- An IEC 60320 C19 outlet body for a rack power strip, 80,000 a year.
- Origin: body centre at the panel's front face; x along the strip.
- Panel window 38.6 x 30.6 mm. M3 threads in the panel at x ±23 take shoulder screws, shoulder 4.5 mm across and 2.5 long.
- A cap seats 15 mm behind the panel's front. It has a 2 mm flange with 2.6 mm holes at x ±11, y ±10.5, and slots 1.8 deep for barriers between poles: 34.3 x 1.3 at the centre, 1.3 x 6.3 at y −3.
- Brass leaf pairs, 8.8 mm wide, stand on the cap at the three blade positions, sprung nearly shut, with their throats 13.4 mm in front of the cap's seat; they must be held open for 2 mm blades.
- Terminals are pushed on from behind. The tabs sit at (14.5, −5.5), (−14.5, −2.6) and, for earth, (−8, 5.5).
- A plug may pull with 60 N. Flame-retardant material only.

The two screws take the 60 N, 30 N each, so the body needs no snap arms and comes from a straight-pull mould. The material is flame-retardant PA6. Nylon creeps under a tight screw, so the ears are 2.5 mm thick, equal to the shoulder, with 4.9 mm holes. The screws tighten steel on steel and only keep the ears in place.

The boss is 28 x 20 mm, cored from behind to 1.5 mm walls, with three slots of 6.8 x 2.5 mm. Ribs of 1.4 mm part the poles inside, and 1 mm tongues carry the barrier on into the cap. Guides 1.2 mm thick hold the leaves open.

One further rib looks odd but has a job. The two outer tabs lie mostly under the body's solid back, which supports them while a terminal is pushed on. The earth tab lies under the hollow boss, so a rib stands above it. Four studs, headed hot, hold the cap.

CAD program (CadQuery, mm):

```python
"""C19 outlet."""

import cadquery as cq

FLANGE_T, BOSS_Z, BOSS_H, LEAD_IN = 2.5, 4.5, 18, 0.3  # the bosses stand 2 proud of the flange
DRAFT, WALL, RIB, BOSS_TOP = 0.6, 1.5, 1.4, 2
MOAT_Z = BOSS_Z - BOSS_H
BACK_Z = MOAT_Z - WALL
C19_BOSS, C19_PINS, C19_SLOT = (28, 20, 3), [(6.5, -4), (-6.5, -4), (0, 4)], (6.8, 2.5)  # IEC 60320 C19
C19_FLANGE, C19_MOAT, C19_EARS = (54, 34, 8), (35.5, 27.5, 4), (-23, 23)
C19_SHELL = (38, 30, 5.2)
C19_HOLLOW = (25, 17, 1.5)
C19_RIBS = [(0, 0, C19_BOSS[0], RIB), (0, -5, RIB, 10), (-6, 5, RIB, 10), (6, 5, RIB, 10)]
EAR_HOLE = 4.9
LEAF_Y = 1.45
THROAT_Z = 13.4
GUIDE_T = 1.2
GUIDE = [(GUIDE_T / 2, BOSS_Z - BACK_Z), (GUIDE_T / 2, THROAT_Z - 0.5), (GUIDE_T / 4, THROAT_Z - 1.5)]
C19_GUIDE_L = 12
C19_TAB_X = 8
EARTH_RIB = (-C19_TAB_X - 2, C19_PINS[2][1] + LEAF_Y, 8, RIB)  # backs a C19's earth tab while its terminal is pushed on
CAP_FLANGE_T = 2
TONGUE_T = 1
C19_TONGUES = [(0, 0, 34, TONGUE_T), (0, -3, TONGUE_T, 6)]
STAKE_D, STAKE_PROUD, STAKE_HEAD = 2.4, 3.6, (4.2, 1.3, 0.8)  # studs of the body, hot-staked over the cap's flange; a head's diameter, height and round
C19_STAKES = [(x, y) for x in (-11, 11) for y in (-10.5, 10.5)]


def drafted(outline, start, end, ribs=(), edge=0):
    """A prism that narrows from height start to height end, where its edge may be rounded; ribs part it into chambers."""
    length, width, corner = outline
    plan = cq.Sketch().rect(length, width).vertices().fillet(corner)
    prism = cq.Workplane(origin=(0, 0, start)).placeSketch(plan).extrude(end - start, taper=DRAFT)
    if edge:
        prism = prism.faces(">Z" if end > start else "<Z").edges().fillet(edge)
    for x, y, *size in ribs:
        prism = prism.cut(cq.Workplane(origin=(x, y, end)).rect(*size).extrude(start - end, taper=DRAFT))
    return prism


def socket(body, boss, hollow, ribs, pins, slot, guide_l):
    """The boss that stands in the moat, cored from behind, with its three slots, their lead-ins and the guides that centre the leaves."""
    mouths = cq.Workplane(origin=(0, 0, BOSS_Z)).pushPoints(pins)
    slots = mouths.rect(*slot).extrude(-BOSS_H)
    funnels = mouths.rect(slot[0] + 2 * LEAD_IN, slot[1] + 2 * LEAD_IN).extrude(-2 * LEAD_IN, taper=45)
    chambers = drafted(hollow, BACK_Z, BOSS_Z - BOSS_TOP, ribs)
    for x, y in pins:
        guide = (
            cq.Workplane("YZ", origin=(x, y, BACK_Z))
            .polyline([*GUIDE[::-1], *[(-dy, z) for dy, z in GUIDE]])
            .close()
            .extrude(guide_l / 2, both=True)
        )
        chambers = chambers.cut(guide)
    return body.union(drafted(boss, MOAT_Z, BOSS_Z, edge=0.6)).cut(chambers).cut(slots).cut(funnels)


def cap_seat(body, tongues, stakes, staked):
    """Tongues and studs on an outlet's back; the studs are moulded straight, and headed once the cap is on."""
    head_d, head_h, head_r = STAKE_HEAD
    stud = cq.Workplane().circle(STAKE_D / 2).extrude(-(CAP_FLANGE_T + (0 if staked else STAKE_PROUD)))
    if staked:
        head = cq.Workplane(origin=(0, 0, -CAP_FLANGE_T)).circle(head_d / 2).extrude(-head_h)
        stud = stud.union(head.faces("<Z").edges().fillet(head_r))
    for x, y in stakes:
        body = body.union(stud.translate((x, y, BACK_Z)))
    for x, y, *size in tongues:
        body = body.union(cq.Workplane(origin=(x, y, BACK_Z)).rect(*size).extrude(-WALL))
    return body


staked = True

length, width, corner = C19_FLANGE
body = (
    cq.Workplane()
    .rect(length, width)
    .extrude(FLANGE_T)
    .edges("|Z")
    .fillet(corner)
    .faces(">Z")
    .edges()
    .fillet(0.5)
    .faces(">Z")
    .workplane(origin=(0, 0, 0))
    .pushPoints([(x, 0) for x in C19_EARS])
    .hole(EAR_HOLE)
)
body = body.union(drafted(C19_SHELL, 0, BACK_Z))
body = body.cut(drafted(C19_MOAT, FLANGE_T, MOAT_Z, edge=0.5))
body = socket(body, C19_BOSS, C19_HOLLOW, [*C19_RIBS, EARTH_RIB], C19_PINS, C19_SLOT, C19_GUIDE_L)
body = cap_seat(body, C19_TONGUES, C19_STAKES, staked)

result = body
```
